Under each lift motor of a drone, a two-part clamp grips the end of a boom. This is the lower half, which also houses the motor's speed controller. Datum: the motor's axis on the boom's centre plane, x toward the boom.

- Boom: 20 mm tube, from x = 30 outward; its leads come out of its bore.
- A 3 mm dowel, 30 mm long, crosses the boom at x = 47 in the centre plane. It sets the rotor's lean to within 1°.
- Upper half: 66 mm disc with a neck 36 mm wide to x = 60, face 0.25 mm above the plane, M3 threads at x = 40 and 54, y = ±13.5.
- Controller: 36 × 28 × 8 mm, centred at x = −6, two M3 threads 24 mm apart; it sheds about 13 W.
- Load: 66 N of thrust, which presses the tube's end down with about 132 N.
- Rain must not stand inside.
- 400 a year.

The controller's heat rules out plastic, so the pod is milled from 6061-T6 in two set-ups and anodised black. The controller is screwed flat to a 2 mm floor, with the air on its other side.

The plan matches the upper half. A cup 62 mm across and 12 mm deep clears the controller's corners by about 3 mm and leaves 2 mm walls. The neck keeps 4.25 mm of metal under the tube.

Both halves stop 0.25 mm short of the centre plane, so the screws close on the tube. The dowel lies in a 4 mm groove that clears it by 0.2 mm; otherwise it would hold the clamp open. Over the dowel's half length that allows 0.2 / 15, about 0.8° of lean.

With 132 N at the tube's end, the nearer pair of screws carries 132 × 24 / 14 = 226 N, or 113 N each, which is easy for M3. Two 6 mm drains, at y = ±27, empty the cup.

The part in build123d (millimetres):

```python
"""Motor pod, built upside down: z = 0 is its split face, 0.25 mm under the boom's centre plane, and z points down, away from the motor."""

from functools import cache
from build123d import *

SIDES = LEFT, RIGHT = 1, -1
CLEAR = {3: 3.4, 4: 4.5, 5: 5.5}  # clearance holes, ISO 273
BOOM_D = 20
POD_PIN_X = 47
POD_PIN_D = 3
POD_GROOVE_D, POD_PIN_PLAY = 4, 0.2  # its grooves stay clear of it, so that the clamp closes on the tube
SPLIT = 0.5
POD_D = 66
POD_WALL = 2
POD_HALF = 14
POD_NECK = 36
POD_REACH = 60
POD_R = 6
POD_FLOOR = 2
POD_SEAT = 5
POD_GROOVE_DEPTH = (POD_PIN_D - SPLIT) / 2 + POD_PIN_PLAY
POD_DRAIN_D, POD_DRAINS = 6, [(0, s * 27) for s in SIDES]  # one lies at the low side of the controller's cup on either boom
POD_SCREWS = [(x, y) for x in (40, 54) for y in (-13.5, 13.5)]
ESC_X = -6
ESC_SCREW_PITCH = 24
UP = (Align.CENTER, Align.CENTER, Align.MIN)


def pod_outline():
    with BuildSketch() as outline:
        Circle(POD_D / 2)
        Rectangle(POD_REACH, POD_NECK, align=(Align.MIN, Align.CENTER))
        fillet(outline.vertices().filter_by(lambda v: v.X > 0 and abs(v.Y) > 1), POD_R)
    return outline.sketch


@cache
def pod_half(floor):
    """Half of the clamp on a boom's end, from its split face: a cup under the motor, a neck round the tube and a groove for the boom's dowel."""
    with BuildPart() as half:
        extrude(pod_outline(), amount=POD_HALF)
        chamfer(half.faces().sort_by(Axis.Z)[-1].outer_wire().edges(), 1)
        Cylinder(POD_D / 2 - POD_WALL, POD_HALF - floor, align=UP, mode=Mode.SUBTRACT)
        with Locations((0, 0, -SPLIT / 2)):
            Cylinder(BOOM_D / 2, POD_REACH, rotation=(0, 90, 0), align=UP, mode=Mode.SUBTRACT)
        with Locations((POD_PIN_X, 0, POD_GROOVE_DEPTH - POD_GROOVE_D / 2)):
            Cylinder(POD_GROOVE_D / 2, POD_D, rotation=(90, 0, 0), mode=Mode.SUBTRACT)
    return half.part


with BuildPart() as pod:
    add(pod_half(POD_FLOOR))
    with Locations((0, 0, POD_HALF)):
        with Locations(*POD_SCREWS):
            CounterBoreHole(CLEAR[3] / 2, 3, POD_SEAT)
        with Locations((ESC_X, 0)), GridLocations(ESC_SCREW_PITCH, 0, 2, 1):
            Hole(CLEAR[3] / 2)
        with Locations(*POD_DRAINS):
            Hole(POD_DRAIN_D / 2)

result = pod.part
```
